On each side of a folding doll stroller, this piece joins the handle tube to the front leg; both are 11 mm tubes on 4 mm rivets. Take the handle's pivot as datum, with x down along the leg. The leg's axis runs parallel to x, 18 mm below, and is fixed by a rivet directly under the pivot. Open, the handle tube points back along -x, dipping 3 degrees toward the leg, and must stop there against about 100 N. To fold, it swings over the top by about 175 degrees. A safety catch waits with its nose 24 to 26 mm behind the datum and 28 to 29 mm below it, and the hinge must land on it soon after folding starts. The yearly need is 200,000.

Two jobs set the shape: a rigid hold on the leg and a free swing for the handle. It is a PP moulding, 40 mm long and 16 mm wide, or 18 mm over the rings that guard the rivet heads. The leg sits in a socket 38 mm deep, which takes bending that the rivet alone could not. Above it, two cheeks carry the handle's pivot.

One slide forms the socket from the front, another the channel from above. Both rooms widen by 0.5 degrees a side.

The tail reaches 29.5 mm behind the pivot. Its 2 mm end wall closes the socket and stands up to meet the handle tube, which makes the opening stop. A longer lever would lower the force there but lengthen the piece. The wall may bed in under 100 N, so it needs a test. The tail's underside, 26 mm below the pivot, lands on the catch. At the front the wall is low enough to clear the folded handle.

The model, in CadQuery:

```python
"""Main hinge. The handle's pivot at the origin; the front leg's socket lies below it and opens toward +x."""

from math import radians, tan
import cadquery as cq

TUBE = 11
HOLE = 4.2
HANDLE_SLOPE = 42
FRONT_SLOPE = 45
HINGE_DROP = 18
WALL, DRAFT, CORE_DRAFT = 2, 1, 0.5
CHEEK, CHEEK_GAP, SOCKET = 8, 5.7, 5.7  # half widths outside and inside, and the radius at a socket's floor
RING, RING_BORE, RING_HIGH = 12, 8.6, 1  # guard ring round a rivet head
HINGE_TAIL, HINGE_NOSE, HINGE_TOP, NOSE_WALL = 29.5, 10.5, 7.5, -7
R = TUBE / 2


def rivet_seats(points, ring=RING):
    """Bosses on a cheek, each with a ring that guards the rivet's head."""
    seats = (
        cq.Workplane(origin=(0, 0, CHEEK / 2))
        .pushPoints(points)
        .circle(ring / 2)
        .extrude(CHEEK / 2 + RING_HIGH, taper=DRAFT)
    )
    bores = cq.Workplane(origin=(0, 0, CHEEK)).pushPoints(points).circle(RING_BORE / 2).extrude(RING_HIGH)
    return seats.cut(bores)


def socket(bottom):
    """The room for a tube's end, opening toward +x."""
    mouth = SOCKET + 80 * tan(radians(CORE_DRAFT))
    return cq.Workplane(obj=cq.Solid.makeCone(SOCKET, mouth, 80, cq.Vector(*bottom), cq.Vector(1, 0, 0)))


def gap(start, half=CHEEK_GAP):
    """The room between two cheeks, which widens from a point toward +y."""
    wide = half + 80 * tan(radians(CORE_DRAFT))
    return (
        cq.Workplane("YZ", origin=start)
        .polyline([(0, -half), (80, -wide), (80, wide), (0, half)])
        .close()
        .extrude(65, both=True)
    )


def hinge_socket():
    return socket((WALL - HINGE_TAIL, -HINGE_DROP, 0))


def hinge_channel():
    """The handle tube lies on the wall at the tail when open, and clears the low wall at the nose when folded."""
    saddle = -R - HINGE_TAIL * tan(radians(FRONT_SLOPE - HANDLE_SLOPE)) - 0.1
    tail, nose = WALL - HINGE_TAIL, HINGE_NOSE - WALL
    socket_wall = cq.Workplane("YZ", origin=(0, -HINGE_DROP, 0)).circle(SOCKET + WALL).extrude(50, both=True)
    return (
        cq.Workplane()
        .polyline([
            (-60, 60), (-60, saddle), (tail, saddle), (tail + 0.2, -HINGE_DROP),
            (nose - 0.2, -HINGE_DROP), (nose, NOSE_WALL), (40, NOSE_WALL), (40, 60),
        ])
        .close()
        .extrude(CHEEK, both=True)
        .intersect(gap((0, -HINGE_DROP, 0)))
        .cut(socket_wall)
    )


rivets = [(0, 0), (0, -HINGE_DROP)]
outline = cq.Sketch().rect(HINGE_NOSE + HINGE_TAIL, 40).vertices().fillet(2.5)
rounding = cq.Workplane("YZ").slot2D(2 * HINGE_DROP + 2 * CHEEK, 2 * CHEEK).extrude(40, both=True)

hinge = (
    cq.Workplane(origin=((HINGE_NOSE - HINGE_TAIL) / 2, HINGE_TOP - 20, 0))
    .placeSketch(outline)
    .extrude(CHEEK, taper=DRAFT)
    .intersect(rounding)
    .union(rivet_seats(rivets))
)
hinge = (
    hinge.union(hinge.mirror("XY"))
    .cut(hinge_socket())
    .cut(hinge_channel())
    .cut(cq.Workplane().pushPoints(rivets).circle(HOLE / 2).extrude(40, both=True))
)

result = hinge
```
